To keep a gripper finger parallel as it moves, a passive arm runs beside the driven one. This is the passive arm.

Datum: the axis of a 4 mm steel pin in the link below, and the seat round it, which is the floor of a recess 7.5 mm wide and 1 mm deep.

- The arm turns on that pin. The pin's head holds it down from 17.5 mm above the seat.
- The finger's 4 mm pin is 26.5 mm away and parallel. It needs support from 11.7 to 20.7 mm above the seat.
- Both pins run in flanged plain bushes, 5.5 mm outside and 4 mm long, with flanges of 9.5 × 0.75 mm.
- The driven arm is 10 mm wide, at the same height, and its centre line comes as near as 10.5 mm.
- Load: about 25 N along the finger's pin while gripping, either way. A hand's push on the finger could raise this to 120 N if the driven arm gave no support.
- Four a year, indoors.

At the end of the swing the driven arm leaves 10.5 mm between centre lines. A 10 mm wide arm passes it with 0.5 mm to spare and still backs the bushes' 9.5 mm flanges, all but the outer 0.15 mm of the one on the chamfered underside.

For four pieces a year I print it in ABS. A 7 mm post reaches down into the recess, 0.2 mm short of the seat, so the arm stays free to turn. The arm itself is 5 mm thick. At the finger's end a boss rises to 9 mm and takes a bush from each side, which keeps that pin upright.

The 25 N load acts 23 mm from the post's edge: 575 N mm on a 10 × 5 mm section, or 14 MPa. I print the piece on its side, so this bending runs along the layers and doesn't pull them apart. If this arm alone held a hand's push, 120 N would give 66 MPa, too much for ABS, so that case must be tested. The bush seats and the post's bore are reamed, since printed holes are too rough for a pivot.

The model, in CadQuery:

```python
"""Finger idler. The axis of the link's pin is z, and the arm's underside is z = 0, 11.7 above the seat; the post reaches down to 0.2 above the seat."""

import cadquery as cq

FINGER_CRANK_L = 26.5
LEAD = 0.3  # lead-in chamfer of fits
PRESS = 0.03
SHIM = 0.5
RUN = 0.03  # reamers for holes in which a pin of stock size turns or slides are this much over
PRONG_T = 9
BUSH_D = 5.5
BUSH_L = 4
BUSH_FLANGE_T = 0.75
BUSH_SEAT_D = BUSH_D - PRESS
PRINT_PLAY = 0.4  # end play of the pins in their printed pieces
SIDE_PLATE_T = 4.5
END_PLAY = 0.05
PRONG_H = PRONG_T / 2 + BUSH_FLANGE_T
SIDE_GAP, SIDE_FLOOR = 2 * PRONG_H + SHIM + END_PLAY, -PRONG_H - END_PLAY / 2
SIDE_H = SIDE_FLOOR + SIDE_GAP + SIDE_PLATE_T
PIVOT_D = 4
PIVOT_HEAD_T = 1
SIDE_SEAT = SIDE_H - PIVOT_HEAD_T  # the seat: the floor of the recess in the link below
PIVOT_HOLE_D = PIVOT_D + RUN
FINGER_LEVEL = 30
FINGER_ARM_T = 9
IDLER_W, IDLER_T, IDLER_POST_D = 10, 5, 7
IDLER_POST_H = FINGER_LEVEL - FINGER_ARM_T - SIDE_SEAT - PRINT_PLAY / 2

# Boss at the arm's end, with a lead-in at both ends of its through bore
boss = (
    cq.Workplane(cq.Plane(origin=(FINGER_CRANK_L, 0, 0), xDir=(-1, 0, 0), normal=(0, 0, 1)))
    .circle(IDLER_W / 2)
    .extrude(FINGER_ARM_T)
    .faces("<Z")
    .edges()
    .chamfer(0.4)
)

# Arm, round at the post and ending square on the boss's axis
idler = (
    cq.Workplane("XY")
    .moveTo(0, -IDLER_W / 2)
    .lineTo(FINGER_CRANK_L, -IDLER_W / 2)
    .lineTo(FINGER_CRANK_L, IDLER_W / 2)
    .lineTo(0, IDLER_W / 2)
    .threePointArc((-IDLER_W / 2, 0), (0, -IDLER_W / 2))
    .close()
    .extrude(IDLER_T)
    .faces("<Z")
    .edges("not >X")
    .chamfer(0.4)
    .union(boss)
)

idler = (
    idler.copyWorkplane(cq.Workplane("XY", origin=(FINGER_CRANK_L, 0, FINGER_ARM_T)))
    .hole(BUSH_SEAT_D)
    .edges(cq.selectors.RadiusNthSelector(0))
    .chamfer(LEAD)
)

# Post, with the bush's seat and the pivot's hole, each with a lead-in
idler = (
    idler.copyWorkplane(cq.Workplane("XY"))
    .circle(IDLER_POST_D / 2)
    .extrude(-IDLER_POST_H)
    .copyWorkplane(cq.Workplane("XY", origin=(0, 0, IDLER_T)))
    .cskHole(BUSH_SEAT_D, BUSH_SEAT_D + 2 * LEAD, 90, depth=BUSH_L)
    .copyWorkplane(cq.Workplane("XY", origin=(0, 0, IDLER_T - BUSH_L)))
    .cskHole(PIVOT_HOLE_D, PIVOT_HOLE_D + 2 * LEAD, 90)
)

result = idler
```
